Two frameless glass doors of a sauna meet with 6 mm between their edges, and warm air escapes there. Design a strip for the free edge of each door to close that slit; both doors take the same part, so 2,000 a year.

Datum: the glass's edge, y = 0, with y running on to the door. The glass is 8 mm thick and 1855 mm high. The other door's edge is at y = -6 and carries the same strip.

The doors open outward, each about a pivot that lies 8 mm inside the glass's middle plane, near its far edge. Either may open first. They must not rub or catch, because a user has to get out with a light push.

At the foot, a metal shoe starts at y = 11, and the handles meet the glass further in. The strip should hardly show, stay on without glue, and stand 65 °C.

It has a constant section and should disappear against glass, so it is a clear extrusion, cut to 1855 mm. Polycarbonate stays stiff well above 65 °C.

A U with 1.2 mm walls slips over the edge. Its legs are 10 mm long, which stops 1 mm short of the shoe. They lean in by 0.4 mm each, so the mouth is 7.2 mm and grips the 8 mm glass. Spreading a leg that far strains it by about 3 x 1.2 x 0.4 / (2 x 10²) = 0.7 %, which polycarbonate takes.

From the U's back, a fin 0.8 mm thick reaches to y = -2.5. Two fins leave 1 mm between them, and the doors are to be hung to that gap with their strips on. The pivot lies inside the glass's plane, so as a door starts to open, its edge draws away from the other. Neither door has to go first, as long as the fins stand clear of each other when shut.

That is why the fins don't all but meet. A tolerance of about 0.15 mm on each fin can take 0.3 mm, which is more than the 0.2 mm that fins to y = -2.9 would leave, before any error in hanging the glass. Stiff fins that overlap catch, and one door then drags on the other. Of the 1 mm, 0.7 mm is left for the hanging. The price is that some warm air still escapes, through a slit of 1 mm instead of 6 mm.

The model, in CadQuery:

```python
"""Edge strip. Pushed on to a door's free edge; its lips close in a little on the glass, and its thin fin closes the slit between the doors to 1 mm."""

import cadquery as cq

GLASS, GLASS_GAP, GLASS_TOP, DOOR_Z = 8, 3, 1912, 55


def moulding(outline, length):
    """A moulded section (y, z) that runs along x."""
    return cq.Workplane("YZ").polyline(outline).close().extrude(length / 2, both=True)


wall, half, leg, grip, fin = 1.2, GLASS / 2, 10, 0.4, 0.4
# The fin stops 0.5 short of the middle of the slit, so that the doors can't catch
side = [(0.5 - GLASS_GAP, fin), (-wall, fin), (-wall, half + wall), (leg, half + wall - grip), (leg, half - grip), (0, half)]

result = moulding([(y, -z) for y, z in side] + side[::-1], GLASS_TOP - 2 - DOOR_Z)
```
